This panel closes an instrument's back between side plates at x ±590.5, below a roof at z 460 (from centre line and bench), and carries about 2 kg of units. M4 threads wait at x 0, ±285, ±570 on z 149 and 446; M3 fixings are: supply (450±100, 215±30), inlet 27 × 47 (555±20, 310), M12 interlock (505±11, 405), 60 mm fan (265±25, 205±25), selector with 30 mm boss (−190, 330; screws −17/−17, 17/17), manifold (−100±24, 372), valves (−15, 408±15), filter with 12 mm inlet (−375, 313±55), drip tray (−226 and 46, 173), partition (25, 250), a DE-9 socket 19.2 × 10.7 on 4-40 jack posts instead of M3 (505±12.5, 360), and a board on eight standoffs around (385, 355), pitch 75 × 50. Three M4 earth studs go at (510, 290), (485, 290), (545, 358); the partition at x 36 splits wet from electric, both need air, and 40 are made yearly.

Nearly everything here is a hole in a plane, so the panel is one flat laser-cut sheet of 5052, 1.9 mm thick, 1,180 × 316 mm. Ten M4 screws hold it. All units can be mounted on it at the bench, and it then goes on as one piece.

Standoffs and earth studs are pressed into 4.2 and 4 mm holes, which keeps their screw heads off the outside. The other M3 fixings get 3.4 mm holes, and the DE-9's jack posts 3.1 mm.

Air needs the free choices. The fan blows through seven slots, about 1,100 mm² in all. On the electric side 14 slots, each 50 × 3.5 mm, open 2,400 mm², so the inlet does not throttle the fan. The wet side has the same pattern. Slots 3.5 mm wide keep fingers out.

The router breaks the outer edges, and powder coating follows. A 14 mm disc round each earth stud is masked on the inner face and stays bare, because an earth ring on paint would not safely bond the panel.

The part in CadQuery (millimetres):

```python
"""Rear panel."""

import cadquery as cq

CLEAR = {2: 2.4, 2.5: 2.9, 3: 3.4, 4: 4.5, 5: 5.5, 6: 6.6}
WIDTH = 1200
SIDE_T = 9.53
INNER = WIDTH / 2 - SIDE_T
DECK_Z = 165
PANEL_T, SEAM = 1.9, 0.4
GAUGE_Z = [394.5 - 54.4 * i for i in range(4)]
REAR_Z = (142, 458)
REAR_SCREW_X, REAR_SCREW_Z = [-570, -285, 0, 285, 570], (149, 446)
SUPPLY_AT = (450, 215)
MAIN_AT = (385, 355)
MAIN_HOLES = [(x, z) for x in (-75, 0, 75) for z in (-50, 0, 50) if x or z]
INLET_AT, INTERLOCK_AT, SERIAL_AT = (555, 310), (505, 405), (505, 360)
SERIAL_BODY = (19.2, 10.7)
JACK_X = (-12.5, 12.5)
JACK_HOLE = 3.1
EARTH_STUDS = {"inlet": (510, 290), "supply": (485, 290), "frame": (545, 358)}  # one ring each
FAN_AT, VENTS_AT = (265, 205), [(-480, 370), (160, 400)]
SELECTOR_AT, MANIFOLD_AT, UNIONS_AT = (-190, 330), (-100, 380), (-15, 408)
GAS_Z = sum(GAUGE_Z) / 4
FILTER_AT = (-375, GAS_Z)
REAR_FIXINGS = {  # M3 holes of each unit, about its middle
    "Power supply": (SUPPLY_AT, [(x, z) for x in (-100, 100) for z in (-30, 30)]),
    "Mains inlet": (INLET_AT, [(-20, 0), (20, 0)]),
    "Interlock socket": (INTERLOCK_AT, [(-11, 0), (11, 0)]),
    "Fan": (FAN_AT, [(x, z) for x in (-25, 25) for z in (-25, 25)]),
    "Selector valve": (SELECTOR_AT, [(-17, -17), (17, 17)]),
    "Liquid manifold": (MANIFOLD_AT, [(-24, -8), (24, -8)]),
    "Solenoid bank": (UNIONS_AT, [(0, -15), (0, 15)]),
    "Gas filter": (FILTER_AT, [(0, -55), (0, 55)]),
}
PARTITION_X = 36
PARTITION_SCREW_Z = 250
PARTITION_SCREW_X = PARTITION_X - 11
DRIP_X = (-232, 52)
DRIP_H = 16
DRIP_END = 12
DRIP_SCREWS = [(x, DECK_Z + DRIP_H / 2) for x in (DRIP_X[0] + DRIP_END / 2, DRIP_X[1] - DRIP_END / 2)]


def at_y(y):
    """Workplane in x, z; extrudes toward -y."""
    return cq.Workplane("XZ", origin=(0, y, 0))


def plate(at, width, height, radius):
    """Round-cornered plate, as thick as the panel, with its middle at x, z."""
    return at_y(PANEL_T).moveTo(*at).rect(width, height).extrude(PANEL_T).edges("|Y").fillet(radius)


MAIN_POSTS = [(MAIN_AT[0] + x, MAIN_AT[1] + z) for x, z in MAIN_HOLES]
FIXING_HOLES = [(x0 + x, z0 + z) for (x0, z0), holes in REAR_FIXINGS.values() for x, z in holes]
JACK_HOLES = [(SERIAL_AT[0] + x, SERIAL_AT[1]) for x in JACK_X]
FAN_SLOTS = [(FAN_AT[0], FAN_AT[1] + 6 * i) for i in range(-3, 4)]
VENT_SLOTS = [(x0 + x, z0 + 8 * i) for x0, z0 in VENTS_AT for x in (-30, 30) for i in range(-3, 4)]

panel = (
    plate((0, sum(REAR_Z) / 2), 2 * (INNER - SEAM), REAR_Z[1] - REAR_Z[0], 2)
    .pushPoints([(x, z) for x in REAR_SCREW_X for z in REAR_SCREW_Z])
    .circle(CLEAR[4] / 2)
    .cutBlind(PANEL_T)
    .pushPoints(FIXING_HOLES + DRIP_SCREWS + [(PARTITION_SCREW_X, PARTITION_SCREW_Z)])
    .circle(CLEAR[3] / 2)
    .cutBlind(PANEL_T)
    .pushPoints(MAIN_POSTS)
    .circle(4.2 / 2)
    .cutBlind(PANEL_T)
    .pushPoints(list(EARTH_STUDS.values()))
    .circle(4 / 2)
    .cutBlind(PANEL_T)
    .pushPoints([SELECTOR_AT])
    .circle(31 / 2)
    .cutBlind(PANEL_T)
    .pushPoints([INTERLOCK_AT, FILTER_AT])
    .circle(13 / 2)
    .cutBlind(PANEL_T)
    .pushPoints(JACK_HOLES)
    .circle(JACK_HOLE / 2)
    .cutBlind(PANEL_T)
    .pushPoints(FAN_SLOTS)
    .slot2D(46, 3.5)
    .cutBlind(PANEL_T)
    .pushPoints(VENT_SLOTS)
    .slot2D(50, 3.5)
    .cutBlind(PANEL_T)
    .cut(plate(INLET_AT, 28, 48, 1))
    .cut(plate(SERIAL_AT, SERIAL_BODY[0] + 0.4, SERIAL_BODY[1] + 0.4, 2.5))
)

result = panel
```
